Coloured grip pieces for a toy's hand remote, one on each long edge of the front case, where the fingers hold it. Datum, mm: centre of the remote, x along it, y toward the long edge, z up from the case seam.

- The case's face is at z 12. Its side leans in by 2°, and the edge between them has a 4.5 mm radius. At the seam the side lies at y 32.8 in the middle and 33.9 at x ±31.
- The rear case has a raised band that this piece should continue: x ±31, y 34.3 in the middle and 36.4 at the ends, with notches at x −18, 0 and 18 that are 2.4, 4.4 and 2.4 wide.
- Keys reach y 18.3 at x ±16 and 17.5 at x ±25.
- The case has 2.7 mm holes at (±12, 25.5), free down to z 7.8.
- It must stay on under a child's grip, with nothing to pick at.
- 120,000 a year.

The piece has its own colour, so it is moulded in ABS, painted, and glued to the case, which spares masking. It has no undercut along z and needs only a two-plate tool.

It wraps from the face over the rounded edge down to the seam. There its outline follows the rear band, so the two read as one grip. It stands 2 mm above the face, with a 7 mm radius where the fingers lie. The inside copies the case with a few hundredths of a millimetre for glue, so no edge stands off.

Toward the keys its border starts at y 19.9 in the middle and slopes back to the ends, clear of the corner keys. Two 2.6 mm pegs enter the case's holes to z 8. They set the position while the glue dries and take the sideways push of a hand. Three grooves, 0.5 mm deep, line up with the notches behind.

The model, in CadQuery:

```python
"""Remote trim. A rounded bolster on the long edge, with three grooves round it."""

import math
import cadquery as cq


def tan(angle):
    return math.tan(math.radians(angle))


def symmetric(corners):
    """An outline from its half at +x."""
    return corners + [(-c[0], *c[1:]) for c in corners if c[0]][::-1]


DRAFT = 1.0
SKIN_DRAFT = 2.0
REMOTE = [(-55.8, -35, 21), (0, -32.6, 200), (55.8, -35, 21), (55.8, 35, 21), (0, 32.6, 200), (-55.8, 35, 21)]
REMOTE_FRONT = 12
REMOTE_EDGE = 4.5
GRIP_HALF, GRIP_TOP, GRIP_WAIST, GRIP_NOTCHES = 31, 36.4, 34.3, (-18, 0, 18)
TRIM = symmetric([(15, 19.4, 30), (GRIP_HALF, 27, 9), (GRIP_HALF, 42)])
TRIM_EDGE, GROOVE_DEPTH = 7, 0.5
TRIM_T = 2
TRIM_PEG_D = 2.6
TRIM_PEGS = [(-12, 25.5), (12, 25.5)]


def shifted(corners, by):
    """Corners (x, y, radius) of the line that runs parallel, to the left."""
    spots, out = [cq.Vector(c[0], c[1]) for c in corners], []
    for i, (spot, corner) in enumerate(zip(spots, corners)):
        a = (spot - spots[i - 1]).normalized()
        b = (spots[(i + 1) % len(spots)] - spot).normalized()
        moved = spot + cq.Vector(-a.y - b.y, a.x + b.x) * (by / (1 + a.dot(b)))
        radius = corner[2] if len(corner) > 2 else 0
        out.append((moved.x, moved.y, radius and max(radius - by * math.copysign(1, a.cross(b).z), 0.2)))
    return out


def sketch(shape, inset=0.0, z=0.0):
    """A wire at height z from a counterclockwise list of corners (x, y, radius)."""
    corners = shifted(shape, inset)
    spots, turns, edges = [cq.Vector(x, y, z) for x, y, _ in corners], [], []
    for i, spot in enumerate(spots):
        radius = corners[i][2]
        if not radius:
            turns.append((spot,))
            continue
        a, b = (spots[i - 1] - spot).normalized(), (spots[(i + 1) % len(spots)] - spot).normalized()
        half = a.getAngle(b) / 2
        back = radius / math.tan(half)
        middle = spot + (a + b).normalized() * (radius * (1 / math.sin(half) - 1))
        turns.append((spot + a * back, middle, spot + b * back))
    for turn, after in zip(turns, turns[1:] + turns[:1]):
        if len(turn) > 1:
            edges.append(cq.Edge.makeThreePointArc(*turn))
        edges.append(cq.Edge.makeLine(turn[-1], after[0]))
    return cq.Wire.assembleEdges(edges)


def centred(x, y, width, height):
    x0, x1, y0, y1 = x - width / 2, x + width / 2, y - height / 2, y + height / 2
    return [(x0, y0), (x1, y0), (x1, y1), (x0, y1)]


def pad(shape, z0, z1, draft=DRAFT, inset=0.0, edge=0.0):
    """A drafted extrusion from z0 up to z1, its edge at z1 rounded."""
    sections = [sketch(shape, inset, z0), sketch(shape, inset + (z1 - z0) * tan(draft), z1)]
    solid = cq.Workplane(obj=cq.Solid.makeLoft(sections, True))
    return solid.faces(">Z").edges().fillet(edge) if edge else solid


def grip(depth, inset=0.0):
    """The raised band on a long edge."""
    return pad(symmetric([(GRIP_HALF, 10), (GRIP_HALF, GRIP_TOP), (0, GRIP_WAIST)]), -inset, depth - inset, SKIN_DRAFT, inset)


def bolster(depth, inset):
    return (
        grip(depth, inset)
        .faces(">Z")
        .edges()
        .filter(lambda e: e.Center().y > GRIP_WAIST - 1)
        .fillet(TRIM_EDGE - inset)
    )


top = REMOTE_FRONT + TRIM_T
trim = bolster(top, 0).intersect(pad(TRIM, -1, top + 0.01, DRAFT, 0.3, 1.6))

for x in GRIP_NOTCHES:
    notch = pad(centred(x, 34, 2.4 if x else 4.4, 18), -1, top + 1, -SKIN_DRAFT)
    trim = trim.cut(notch.cut(bolster(top, GROOVE_DEPTH)))

remote = pad(REMOTE, -1, REMOTE_FRONT, SKIN_DRAFT, -tan(SKIN_DRAFT), REMOTE_EDGE)
trim = trim.cut(remote.translate((0, 0.05, 0.02)))

pegs = (
    cq.Workplane("XY", origin=(0, 0, REMOTE_FRONT - 4))
    .pushPoints(TRIM_PEGS)
    .circle(TRIM_PEG_D / 2)
    .extrude(4.5)
)

result = trim.union(pegs)
```
